The bridge of a roof gantry needs a face plate on each of its two main beams, to carry buffers and wheel boxes; that makes 80 a year. Measured from the middle of the beam's lower edge, the beam's face is 1,200 mm long and 120 high, and welding is allowed anywhere on it. Those 120 mm include a corner radius of 12 mm along the top and the bottom. Two buffer plates, 50 wide and 146 high, sit at 267 mm each side, each held by M8 screws at heights of 64 and 130 mm; a buffer pushes with 2.25 kN at height 24. The screws reach 11 mm past the buffer plates, and the beam has a 9 mm hole behind each lower one. Wheel boxes 120 mm wide are welded on at 355 mm each side, from height 24 to 132. A 20 mm doubler (heights 8 to 58, up to 238 mm each side) and two frames of 168 × 120, centred at 516 mm, are welded on as well. It works in dust and spray, painted.

The upper buffer screws sit 10 mm above the beam, so a plain strip of the beam's height can't hold them. I cut the plate from 8 mm S355 by laser, which makes the odd outline as easy as a rectangle, and drill and tap the four M8 holes afterwards. Eight millimetres gives each screw a thread one diameter long.

Two ears rise to 148 mm and leave 14 mm of steel above the upper threads. Each ear ends at 294 mm from the middle, 1 mm short of the wheel box. The buffer's push presses its plate against fascia and beam, so the screws see little of it.

The beam's rounded corners fall away behind the plate's long edges, so flare-bevel groove welds hold these, not fillets; an edge weld closes each end, which is flush with the beam's. Near each end, nine 16 mm holes in three columns take plug welds, which tie the plate to the beam away from its edges. Their heights, 34, 60 and 86 mm, keep them on the flat of the beam's face. A plug weld wants a hole at least 8 mm wider than the plate is thick, so 14 mm holes would be 2 mm too narrow.

CAD program (build123d, mm):

```python
"""Fascia, seen from outside: x runs from the beam's middle, y is the height above the beam's lower edge plus 122, and z = 0 lies on the beam's face."""

import math
from collections import namedtuple
from build123d import *

Bolts = namedtuple("Bolts", "d length grip spots head", defaults=["ISO4762"])  # grip: from the joint face to the head
Cut = namedtuple("Cut", "kind plane spots d depth core lead outline", defaults=[0, 0, None])


def grid_of(xs, ys):
    return tuple((x, y) for x in xs for y in ys)


CENTRE = ((0, 0),)
DRILL_POINT = 140
PITCH = {3: 0.5, 4: 0.7, 5: 0.8, 6: 1, 8: 1.25, 10: 1.5, 12: 1.75, 16: 2, 20: 2.5}
TAP_DRILL = {3: 2.5, 4: 3.3, 5: 4.2, 6: 5, 8: 6.8, 10: 8.5, 12: 10.2, 16: 14, 20: 17.5}
FASCIA = ((-600, 122, 3), (600, 122, 3), (600, 242, 3), (294, 242, 0), (294, 270, 3), (200, 270, 6), (158, 238, 6), (-158, 238, 6), (-200, 270, 6), (-294, 270, 3), (-294, 242, 0), (-600, 242, 3))
FASCIA_THICKNESS, FASCIA_HOLES = 8, grid_of((-562, -516, -470, 470, 516, 562), (156, 182, 208))
BUFFER_X = 267
BUFFER_PLATE_THICKNESS = 12
BUFFER_WASHER = (8.4, 24, 2)
BUFFER_BOLTS = Bolts(8, 25, BUFFER_PLATE_THICKNESS + BUFFER_WASHER[2], grid_of((0,), (186, 252)), "ISO4017")
WAYS = {"+X": (1, 0, 0), "-X": (-1, 0, 0), "+Y": (0, 1, 0), "-Y": (0, -1, 0), "+Z": (0, 0, 1), "-Z": (0, 0, -1)}


def side(way, x=0, y=0, z=0):
    """The plane through a point that looks along an axis."""
    return Plane((x, y, z), WAYS["+Y" if "X" in way else "+X"], WAYS[way])


def linked(bends):
    """A face bounded by arcs (three points) and sharp corners (one point), with straight lines between them."""
    edges = []
    for bend, following in zip(bends, bends[1:] + bends[:1]):
        if len(bend) == 3:
            edges.append(Edge.make_three_point_arc(*bend))
        if (bend[-1] - following[0]).length > 1e-6:
            edges.append(Edge.make_line(bend[-1], following[0]))
    face = Face(Wire(edges))
    return face if face.normal_at().Z > 0 else linked([bend[::-1] for bend in bends[::-1]])


def rounded(corners):
    """A polygon through (x, y, corner radius)."""
    points, bends = [Vector(x, y) for x, y, _ in corners], []
    for k, (point, (_, _, radius)) in enumerate(zip(points, corners)):
        back, on = (points[k - 1] - point).normalized(), (points[(k + 1) % len(points)] - point).normalized()
        if radius:
            half = math.radians(back.get_angle(on)) / 2
            leg, rise = radius / math.tan(half), radius / math.sin(half) - radius
            bends.append([point + back * leg, point + (back + on).normalized() * rise, point + on * leg])
        else:
            bends.append([point])
    return linked(bends)


def disc(diameter, x=0, y=0):
    return Face(Wire.make_circle(diameter / 2, Plane((x, y, 0))))


def prism(sketch, z0, z1, plane=Plane.XY, mode=Mode.ADD):
    extrude(plane.offset(z0) * sketch, z1 - z0, dir=plane.z_dir, mode=mode)


def threaded(plane, d, depth, spots=CENTRE):
    return [Cut("tap", plane, spots, d, depth)]


def tapped(plane, bolts, through=0):
    return threaded(plane, bolts.d, math.ceil(max(bolts.length - bolts.grip, through + 0.5) + 2 * PITCH[bolts.d]), bolts.spots)


def pilot_hole(cut):
    """Diameter and depth of the drill that goes ahead of a tap or reamer."""
    if cut.kind == "tap":
        return TAP_DRILL[cut.d], cut.depth + 2 * PITCH[cut.d]
    return (cut.d - 0.2, cut.depth + 1) if cut.kind == "ream" else (cut.d, cut.depth)


def cut_profile(cut):
    r, (d, deep) = cut.d / 2, pilot_hole(cut)
    point = [(d / 2, -deep), (0, -deep - d / 2 / math.tan(math.radians(DRILL_POINT / 2)))]
    if cut.kind == "journal":
        return [(r - cut.lead, 0), (cut.core / 2, 0), (cut.core / 2, -cut.depth), (r, -cut.depth), (r, -cut.lead)]
    mouth = [(0, 0), (r + cut.lead, 0), (r, -cut.lead)] if cut.lead else [(0, 0), (r, 0)]
    if cut.kind in ("tap", "ream"):
        return mouth + [(r, -cut.depth), (d / 2, -cut.depth)] + point
    return mouth + {"drill": point, "countersink": [(0, -cut.depth)]}.get(cut.kind, [(r, -cut.depth), (0, -cut.depth)])


def machine(cuts):
    """Takes the cuts from the piece in hand: faces and seats one by one, then all holes."""
    holes = []
    for cut in cuts:
        if cut.kind == "gland":
            outer, inner = (cut.outline.outer_wire().offset_2d(way * cut.d / 2) for way in (1, -1))
            room = Solid.extrude(Face(outer, [inner]), (0, 0, -cut.depth))
        elif cut.outline:
            room = Solid.extrude(cut.outline, (0, 0, -cut.depth))
        else:
            room = Solid.revolve(Plane.XZ * rounded([(r, z, 0) for r, z in cut_profile(cut)]), 360, Axis.Z)
        rooms = [cut.plane.location * Pos(x, y) * room for x, y in cut.spots]
        if cut.kind in ("face", "seat", "lead_in", "pocket", "journal"):
            add(rooms, mode=Mode.SUBTRACT)
        else:
            holes += rooms
    if holes:
        add(holes, mode=Mode.SUBTRACT)


FASCIA_CUTS = [cut for way in (-1, 1) for cut in tapped(side("+Z", way * BUFFER_X, 0, FASCIA_THICKNESS), BUFFER_BOLTS)]
outline = rounded(FASCIA)
thickness = FASCIA_THICKNESS
openings = [disc(FASCIA_THICKNESS + 8, *at) for at in FASCIA_HOLES]  # the least width for a plug weld
cuts = FASCIA_CUTS

with BuildPart() as piece:
    prism(outline, 0, thickness)
    for opening in openings:
        prism(opening, 0, thickness, mode=Mode.SUBTRACT)
    machine(cuts)

result = piece.part
```
